- Job: front or rear member of the welded frame under a carrier's deck; it also anchors a removable guard.
- Datum: the middle of the member; x along it.
- The frame is 800 mm wide outside. Its side members are steel tubes 40 mm wide and 20 high, flush above and below, and meet this part at both corners.
- Two lengthwise beams of the same section butt against its inner face at x ±202.
- A 2 mm deck sheet lies on top and folds down over the outer face.
- Guard bolts: M8, horizontal, square to the member, at x ±337 and mid-height. Each runs in a steel sleeve 12 mm across and 40 long, and pulls with up to 9.2 kN.
- Rain and wash water must not get inside.
- 600 a year.

The neighbours set a section of 40 x 20 mm; wall and corner joint are mine to choose. I take stock S235 tube with a 1.5 mm wall, sawn to 800 mm at its longer side.

Both ends are mitred at 45 degrees. With the side members cut alike, each corner closes both tubes with one weld. A butt joint would leave an open end at every corner that needs a cap.

Two holes of 12.2 mm go through both walls at ±337 for the guard bolts' sleeves. The sleeves are welded in and dressed flush. They take the 9.2 kN from face to face; without them the bolts would pull the thin walls together. Their welds also shut the holes against water.

A 4 mm vent goes through the lower wall at mid-length. Once sleeves and corners are welded, the four members enclose one airtight space; without a vent, the air heated by the last weld could blow out through it and leave pinholes, which let water in. The front and rear members each have this vent. Both are welded shut when all other welds on the frame are done and it has cooled; so short a weld hardly warms the air inside.

The part in FreeCAD (millimetres):

```python
"""Deck end tube."""

import FreeCAD as App
import Part
from FreeCAD import Vector

DECK_W = 800
TUBE_W, TUBE_H, TUBE_WALL, TUBE_R = 40, 20, 1.5, 3
SLEEVE_HOLE = 12.2
VENT_D = 4  # lets hot air out while the frame is welded; welded shut once it has cooled
END_RAIL_SPAN = 674


def rounded_bar(width, height, corner, length):
    """Solid bar along X, centred, with its long edges rounded."""
    bar = Part.makeBox(length, width, height, Vector(-length / 2, -width / 2, -height / 2))
    return bar.makeFillet(corner, [e for e in bar.Edges if abs(e.Length - length) < 1e-6])


def box_tube(width, height, wall, corner, length):
    """Rectangular tube along X, centred."""
    outer = rounded_bar(width, height, corner, length)
    inner = rounded_bar(width - 2 * wall, height - 2 * wall, corner - wall, length)
    return outer.cut(inner)


def frame_tube(length, span):
    """One side of the deck frame: mitred, longest at -y (the outer face), drilled for the guard bolts' sleeves."""
    tube = box_tube(TUBE_W, TUBE_H, TUBE_WALL, TUBE_R, length + 2)  # the mitres trim it to length

    y = TUBE_W / 2 + 1
    long_x = length / 2 + 1
    short_x = long_x - 2 * y  # 45 degree mitres
    outline = Part.makePolygon([
        Vector(-long_x, -y, -TUBE_H),
        Vector(long_x, -y, -TUBE_H),
        Vector(short_x, y, -TUBE_H),
        Vector(-short_x, y, -TUBE_H),
        Vector(-long_x, -y, -TUBE_H),
    ])
    tube = tube.common(Part.Face(outline).extrude(Vector(0, 0, 2 * TUBE_H)))

    for way in (-1, 1):
        hole = Part.makeCylinder(SLEEVE_HOLE / 2, TUBE_W + 2, Vector(way * span / 2, -y, 0), Vector(0, 1, 0))
        tube = tube.cut(hole)
    return tube


def make_deck_end_tube():
    tube = frame_tube(DECK_W, END_RAIL_SPAN)
    vent = Part.makeCylinder(VENT_D / 2, TUBE_H, Vector(0, 0, -TUBE_H))  # lower wall only
    return tube.cut(vent)


result = make_deck_end_tube()
Part.show(result)
```
